This stub shaft carries a driven track sprocket outside the side plate of a small robot. Distances are along the axis from the outer bearing's outboard face. 4 a year, indoors.

Inboard:
- two 6002 bearings (bore 15, width 9) with a 20 mm spacer between them, filling 0 to 38 mm

Outboard:
- a chain sprocket, bore 20 with a 6 mm keyway, from 18.4 to 46.4 mm, chain line at 21
- a wheel hub, bore 15 with a 5 mm keyway, from 55 to 77 mm, track line at 68

A flat 20 mm cap, 3 mm thick, with an M6 × 16 screw clamps the parts at each end.

Loads at worst: 12 N m from sprocket to hub; 400 N of chain pull at 21 mm; at 68 mm, 140 N of track pull the same way and 280 N upward from the floor.

The middle is 20 mm across and 55 mm long, so its two shoulders locate the bearings and the hub. Both ends step down to 15 mm. Bending is worst in the middle of the outer bearing, 4.5 mm inboard: 280 × 72.5 upward and 140 × 72.5 + 400 × 25.5 sideways make about 29 N m, or 87 MPa in the 15 mm seat. C45 carries that easily.

It is turned from bar, then ground. Plain steps down to 15 mm would have sharp inner corners, which a grinding wheel can't finish and where a turning shaft cracks first. So each seat has a relief groove at its shoulder, 2 mm wide and 0.2 mm deep with 0.6 mm radii. It is cut 0.2 mm into the shoulder's face too, or the radius would rise 0.4 mm from the seat and could hold off the bearing, whose corner may be only 0.3 mm. At the bearing that leaves 14.6 mm and about 90 MPa, or 190 MPa with the notch; C45 stands some 250 MPa in lasting rotation. The bearing seat is 15.01 mm for a press fit, and the hub seat 14.98 mm so that the hub slides on. Keyways are milled, 6 × 20 mm and 3.5 deep for the sprocket, 5 × 16 mm and 3 deep for the hub.

Each end stops 0.5 mm short of the parts on it, so the caps clamp those parts and not the shaft. The M6 threads are 17 mm deep. Blackening protects it indoors.

The part in CadQuery (millimetres):

```python
"""Drive shaft."""

import cadquery as cq

TRACK_X = 246
SPROCKET_T = 6
AXLE_D, SEAT_D, BEARING_FIT = 20, 15, 0.01  # the bearings are pressed on 15 k6 and into 32 M7
HUB_L = 22
HUB_FLANGE_T = 6
HUB_BOSS = HUB_L - HUB_FLANGE_T - SPROCKET_T  # inboard of the sprocket
HUB_X = TRACK_X - SPROCKET_T / 2 - HUB_BOSS
HUB_KEY, DRIVE_KEY = (5, 16, 3), (6, 20, 3.5)  # DIN 6885 A: width, length, depth in the shaft
HUB_PLAY = 0.02
BEARING_W = 9
SPACER_L = 20
STACK = 2 * BEARING_W + SPACER_L
END_GAP, END_TAP, END_DRILL = 0.5, 17, 21  # the shaft ends short, so that its M6 end screws clamp
SHOULDER_OUT = 5  # the outer bearing's face, from the side plate
DRIVE_TOOTH_W = 5.3
DRIVE_X = 199
DRIVE_HUB = (40, 28, 16, 6)
PLATE_T = 3
FRAME_X = 170
PLATE_X = FRAME_X + PLATE_T
SHOULDER_X = PLATE_X + SHOULDER_OUT

SHAFT_SHOULDER = HUB_X - SHOULDER_X
SHAFT_ENDS = (END_GAP - STACK, SHAFT_SHOULDER + HUB_L - END_GAP)
HUB_KEY_Z = SHAFT_SHOULDER + HUB_L / 2
DRIVE_KEY_Z = DRIVE_X - DRIVE_TOOTH_W / 2 + DRIVE_HUB[1] / 2 - SHOULDER_X
IDLER_KEYWAYS = [(SEAT_D, HUB_KEY_Z, HUB_KEY)]
DRIVE_KEYWAYS = [*IDLER_KEYWAYS, (AXLE_D, DRIVE_KEY_Z, DRIVE_KEY)]
CHAMFER = 0.5
RELIEF, RELIEF_R, RELIEF_DEEP = (1.3, 2.35), 0.6, 0.2  # the grooves' section, out and along, its radii, and its depth in seat and shoulder; 2 wide in the seat
keyways = DRIVE_KEYWAYS

shaft = (
    cq.Workplane("XY")
    .circle(AXLE_D / 2)
    .extrude(SHAFT_SHOULDER)
    .edges("%CIRCLE")
    .chamfer(CHAMFER)
    .union(cq.Workplane("XY").circle((SEAT_D + BEARING_FIT) / 2).extrude(SHAFT_ENDS[0]))
    .union(cq.Workplane("XY").circle((SEAT_D - HUB_PLAY) / 2).extrude(SHAFT_ENDS[1]))
    .faces("<Z or >Z")
    .edges()
    .chamfer(CHAMFER)
)

# the grinding wheel runs out into a groove at each shoulder
relief_x = SEAT_D / 2 - RELIEF_DEEP + RELIEF[0] / 2
for z in (RELIEF_DEEP - RELIEF[1] / 2, SHAFT_SHOULDER - RELIEF_DEEP + RELIEF[1] / 2):
    section = cq.Sketch().push([(relief_x, z)]).rect(*RELIEF).reset().vertices().fillet(RELIEF_R)
    shaft = shaft.cut(cq.Workplane("XZ").placeSketch(section).revolve(360, (0, 0), (0, 1)))

for end in ("<Z", ">Z"):
    shaft = shaft.faces(end).workplane(origin=(0, 0, 0)).hole(6, END_TAP)  # M6
    shaft = shaft.faces(end).workplane(origin=(0, 0, 0)).hole(5, END_DRILL)

for d, z, (width, length, deep) in keyways:
    floor = cq.Plane(origin=(d / 2 - deep, 0, z), xDir=(0, 0, 1), normal=(1, 0, 0))
    shaft = shaft.cut(cq.Workplane(floor).slot2D(length, width).extrude(deep))

result = shaft
```
